This plate joins a camera stabiliser to the belly of a small quadcopter. Take its centre as datum.

- **Aircraft side:** four M3 standoffs, 5 mm across flats, on one fore-and-aft line. Two are at ±10 mm; two are anywhere from ±18 to ±22 mm.
- **Stabiliser side:** four rubber dampers on a 65 mm square. Each has a 9 mm neck, 2 mm long, with R0.5 roots, between shoulders.
- **Access:** the standoff screws have their heads on the stabiliser side. They are put in from the aircraft side after assembly, with a circuit board 8.8 mm behind the plate.

A hard landing pulls 7 N on each damper. Use is outdoors and dry, and the whole stabiliser has a tight mass limit. We need 1,500 a year.

The damper necks fix the thickness at 2 mm. I use 5052-H32 sheet, laser cut and anodised, because a flat outline needs no die at 1,500 a year.

Four round eyes are joined by hollow edges, which saves mass. Two 53 × 16 mm windows let the screws through to the far side and leave a 9 mm strip for the standoffs. That strip has two 3.2 mm holes at ±10 mm and two slots 8.5 mm long at ±20 mm. The 4 mm hole at its centre takes no screw. The slots take screws from 17.4 to 22.6 mm.

The narrowest bridges, beside the window ends, are 2.5 mm wide. Two of them carry 14 N at about 22 mm, which gives roughly 90 MPa against a yield near 195. In 1 mm sheet the stress would be four times that, and they would bend.

The 9 mm eyes are chamfered 0.5 mm on both faces, so the rubber's rounded roots seat without being cut.

The model, in CadQuery:

```python
"""Airframe plate."""

import math
import cadquery as cq

SHEET = 2
DAMPER_PITCH = 65
FLANGE_D = 14.5
NECK_D = 9
EYE_BREAK = 0.5
WAIST = 27.5  # plate centre to its hollow edges
WINDOW_L, WINDOW_W, WINDOW_Y = 53, 16, 12.5
MOUNT_PITCH, MOUNT_HOLE, MOUNT_CENTRE = 20, 3.2, 4  # M3 to the aircraft; the centre hole takes no screw
MOUNT_SLOT_X, MOUNT_SLOT_L = 20, 8.5


def square(side):
    return [(x * side / 2, y * side / 2) for x, y in ((1, 1), (-1, 1), (-1, -1), (1, -1))]


def plate_outline():
    """Four damper eyes joined by hollow edges, with the two windows."""
    half, eye = DAMPER_PITCH / 2, FLANGE_D / 2
    drop = half - WAIST
    hollow = (half**2 + drop**2 - eye**2) / (2 * (eye + drop))
    x, y = half - eye * half / (hollow + eye), half + eye * (hollow - drop) / (hollow + eye)
    tip = half + eye * math.sqrt(0.5)
    return (
        cq.Workplane("XY")
        .moveTo(-x, y)
        .threePointArc((0, WAIST), (x, y))
        .threePointArc((tip, tip), (y, x))
        .threePointArc((WAIST, 0), (y, -x))
        .threePointArc((tip, -tip), (x, -y))
        .threePointArc((0, -WAIST), (-x, -y))
        .threePointArc((-tip, -tip), (-y, -x))
        .threePointArc((-WAIST, 0), (-y, x))
        .threePointArc((-tip, tip), (-x, y))
        .close()
        .pushPoints([(0, WINDOW_Y), (0, -WINDOW_Y)])
        .slot2D(WINDOW_L, WINDOW_W)
    )


def is_eye_edge(edge):
    """Both edges of a plate's four damper eyes."""
    return edge.geomType() == "CIRCLE" and abs(edge.radius() - NECK_D / 2) < 0.01


def airframe_outline():
    return (
        plate_outline()
        .pushPoints(square(DAMPER_PITCH))
        .circle(NECK_D / 2)
        .pushPoints([(0, 0)])
        .circle(MOUNT_CENTRE / 2)
        .pushPoints([(-MOUNT_PITCH / 2, 0), (MOUNT_PITCH / 2, 0)])
        .circle(MOUNT_HOLE / 2)
        .pushPoints([(-MOUNT_SLOT_X, 0), (MOUNT_SLOT_X, 0)])
        .slot2D(MOUNT_SLOT_L, MOUNT_HOLE)
    )


result = airframe_outline().extrude(SHEET).edges().filter(is_eye_edge).chamfer(EYE_BREAK)
```
